Please design the lower of two parallel links that carry a robotic mower's cutting deck and keep it level.

Datum is the fixed pivot's axis, in the middle of the mower. The deck's pivot is parallel to it, 100 mm to the rear. At both, 5.9 mm steel pins stick out sideways from a pair of cheeks that measure 60.3 mm over their outsides. The pins' heads leave the space from 30.2 to 36.9 mm from the middle free on each side. The fixed cheeks reach 12 mm rearward of the datum, the deck's cheeks 9 mm forward of their pins.

The link swings 12 degrees down and 17 up.  When the deck meets a stump, the link sees 300 N lengthways either way, or 75 N sideways at the deck's end. Wet grass gets everywhere. 50,000 a year.

Two arms outside the cheeks, tied together, make an H. Moulded in glass-filled nylon it needs no separate bushes: the steel pins run straight in 6.1 mm holes.

The eyes are 6 mm wide, to fit between cheek and pin head with some play, and 13 mm across, which leaves 3.4 mm round each hole. Lengthways, each arm takes 150 N on 3.8 x 11 mm, under 4 MPa, so strength isn't the issue.

Sideways stiffness is. A 75 N push at 100 mm becomes about 110 N of push and pull in arms 67 mm apart, and would rack a plain pair of arms. A 2.8 mm plate between them, edged by two cross bars 9 mm high, holds them square. It lies from 18 to 52 mm behind the fixed pivot, clear of both pairs of cheeks.

Everything is symmetrical about the plane through the pivots, so the mould parts there and side pins core the eyes.

The part in CadQuery (millimetres):

```python
"""Lower link."""

import cadquery as cq

LINK_L = 100
LINK_Y = (30.6, 36.6)
PIN_D = 6
LINK_TIES = (-52, -18)  # the two bars between a link's arms
EYE_R = 6.5


def drafted(x0, x1, y0, y1, height, inset):
    """A block from -height to height, drawn in by inset at its top and bottom."""
    length, width = x1 - x0, y1 - y0
    return (
        cq.Workplane("XY", origin=((x0 + x1) / 2, (y0 + y1) / 2, -height))
        .rect(length - 2 * inset, width - 2 * inset)
        .workplane(offset=height)
        .rect(length, width)
        .workplane(offset=height)
        .rect(length - 2 * inset, width - 2 * inset)
        .loft(ruled=True)
    )


y0, y1 = LINK_Y
middle = (y0 + y1) / 2

frame = drafted(-LINK_L, 0, middle - 1.9, middle + 1.9, 5.5, 0.1)
for x in (0, -LINK_L):
    eye = cq.Workplane("XZ", origin=(x, y1, 0)).circle(EYE_R).extrude(y1 - y0)
    frame = frame.union(eye.intersect(drafted(x - 9, x + 9, y0, y1, 7, 0.08)))
frame = frame.mirror("XZ", union=True)

frame = frame.union(drafted(*LINK_TIES, -middle, middle, 1.4, 0.03))
for x in LINK_TIES:
    frame = frame.union(drafted(x - 1.3, x + 1.3, -middle, middle, 4.5, 0.1))

pins = (
    cq.Workplane("XZ")
    .pushPoints([(0, 0), (-LINK_L, 0)])
    .circle((PIN_D + 0.1) / 2)
    .extrude(40, both=True)
)

result = frame.cut(pins)
```
